Two of these links, one 30 mm above the other, carry a robot's brush deck from a hanger and keep it level as they turn from 21° below level to 9° above. Taking the hanger's pivot axis as datum, the deck's axis is 100 mm away; hanger and deck bracket both have outer faces at y ±62, and short 8 mm pins on each side run in flanged bushes, 10 mm outside, with a 0.9 mm flange. A lifting rod pulls the lower link at one side only, 40 mm from the datum axis at y −81.5, on a shoulder screw with an M6 end, with up to 500 N if the deck jams. The links hang over wet floor, must not touch each other, and 4,000 are needed a year.

The rod pulls on one side, so two loose bars would rack. A web joins the cheeks into a trough, and all of it is one piece of 3.04 mm S235, laser-cut, folded and powder coated. The bush holes are reamed in line after bending, so the pins do not bind.

The inner faces stand at y ±63.5. That leaves 1.5 to hanger and deck, of which the bush flange takes 0.9.

In a jam the rod, 16.5 mm outside the middle of its cheek, bends that cheek sideways. Over some 40 mm of length that is 500 × 16.5 / (40 × 3.04² / 6) = 134 MPa, below yield.

The trough's depth is set by the neighbour. At 21° the two links are 30 × cos 21° = 28 apart; less 17 below one pin line and 10 above the other, 1 mm remains. The rod's hole is in every yoke, so one piece serves both places.

CAD program (OpenSCAD, mm):

```openscad
// Yoke. About its pins in the hanger.

$fn = 96;

SIDES = [-1, 1];                        // left, right
PLATE = 3.04;
HANGER_Y = 62;
YOKE_L = 100;
YOKE_EYE = 40;
YOKE_WEB = -17;
BUSH_D = 10;
LINK_GAP = 1.5;
LINK_Y = HANGER_Y + LINK_GAP + PLATE;   // outer face of the yoke's cheeks
SHOULDER_HOLE = 6.1;
eps = 0.01;

// A hole along Y, at (x, z).
module bore(x, z, d, start = -700, end = 700) {
    translate([x, start, z])
        rotate([-90, 0, 0])
            cylinder(d = d, h = end - start);
}

// A rectangle from low to high, with its two lower corners rounded.
module round_bottom(y, low, high, r) {
    hull() {
        for (side = SIDES)
            translate([side * (y - r), low + r])
                circle(r);
        translate([-y, high - 1])
            square([2 * y, 1]);
    }
}

// A channel of plate, open upward, with its outer faces at y.
module trough(y, low, high, start, end) {
    translate([start, 0, 0])
        rotate([90, 0, 90])
            linear_extrude(end - start)
                difference() {
                    round_bottom(y, low, high, 2 * PLATE);
                    round_bottom(y - PLATE, low + PLATE, high + eps, PLATE);
                }
}

// Two plates of the same outline, with their outer faces at y.
module cheeks(y) {
    for (side = SIDES)
        mirror([0, side < 0 ? 1 : 0, 0])
            translate([0, y, 0])
                rotate([90, 0, 0])
                    linear_extrude(PLATE)
                        children();
}

difference() {
    union() {
        cheeks(LINK_Y)
            hull() {
                translate([-YOKE_L, 0]) circle(10);
                circle(10);
            }
        trough(LINK_Y, YOKE_WEB, 0, 22 - YOKE_L, -22);
    }
    for (x = [0, -YOKE_L])
        bore(x, 0, BUSH_D);
    bore(-YOKE_EYE, 0, SHOULDER_HOLE, -80, 0);
}
```
